If the control fails, a tilting cradle has to hit something solid before it reaches the machine. One dog on the cradle meets one of two on the housing, at either end of the travel. All three are to be the same part.
- Seats: bores of 16 mm, 8 deep, with an M10 thread 21 mm deep below, all at 96 mm from the tilt axis.
- The housing's and the cradle's faces are 24 mm apart, and each dog stands out toward the other face.
- At each stop, the centres of the two touching dogs are 24 mm apart.
- Push: the servo's peak, about three times the drive's rated 115 Nm, which is 345 / 0.096 = 3.6 kN, plus the knock of arrival, at up to 0.84 m/s with the motor at 5,000 rpm and geared down 60:1.
- The stop angle must not depend on how a dog is turned in its seat.
- Coolant and chips.
- 900 a year.

Two round dogs touch at the same angle however they are turned, so each is a plain cylinder. With centres 24 mm apart at the stop, the diameter has to be 24 mm.

It stands 19 mm high. Across a 24 mm gap, that leaves 5 mm to the opposite face and lets the two dogs overlap by 14 mm.

A spigot of 15.98 mm, 7.5 mm long, fits the 16 mm bore and takes the push, so the M10 screw only has to keep the dog from tipping. Round the 11 mm screw hole the spigot has 105 mm², and 3,600 / 105 gives 34 MPa in shear. The screw's head lies in a counterbore 11 mm deep, below the end of the dog, where it cannot catch the other casting.

That covers the push, not a knock at full speed. Cradle and drive act on the dog like some 150 kg, and 60 kg of work, centred 0.2 m from the tilt axis, adds 60 × (0.2 / 0.096)² = 260 kg. At 0.84 m/s they bring 0.5 × 410 × 0.84² = 145 J. The spigot yields at about 80 kN and would have to give 145 / 80 = 1.8 mm to take that up. It can shear off first and let the cradle through to the machine, so as drawn the dogs miss this need.

The tilt motor must therefore be capped at 1,000 rpm in its amplifier, where the cap still holds when the control fails. That still tilts the cradle at 100° a second. The dogs then meet at 0.17 m/s with 6 J; stopped within 0.2 mm, that peaks at 2 × 6 / 0.0002 = 60 kN, and the spigot holds. After a runaway, fit new dogs and screws and check the seats for cracks.

I turn the dogs from 42CrMo4, harden them to 45 HRC so that light knocks do not dent the line of contact, grind them, and blacken them against rust.

The part in CadQuery (millimetres):

```python
"""Stop dog."""

import cadquery as cq

FIT = 0.04
CLEAR, SINK = {5: 5.5, 6: 6.6, 8: 9, 10: 11}, {5: (10, 5.5), 6: (11, 6.5), 10: (18, 11)}
DOG_D = 24
DOG_H = 19
DOG_SPIGOT = (16, 8)

spigot, depth = DOG_SPIGOT[0] - FIT / 2, DOG_SPIGOT[1] - 0.5

pin = cq.Workplane("XY").circle(spigot / 2).extrude(-depth).edges("<Z").chamfer(0.5)

dog = (
    cq.Workplane("XY")
    .circle(DOG_D / 2)
    .extrude(DOG_H)
    .edges("%CIRCLE")
    .chamfer(0.5)
    .union(pin)
    .faces(">Z")
    .workplane(origin=(0, 0, DOG_H))
    .cboreHole(CLEAR[10], *SINK[10])
)

result = dog
```
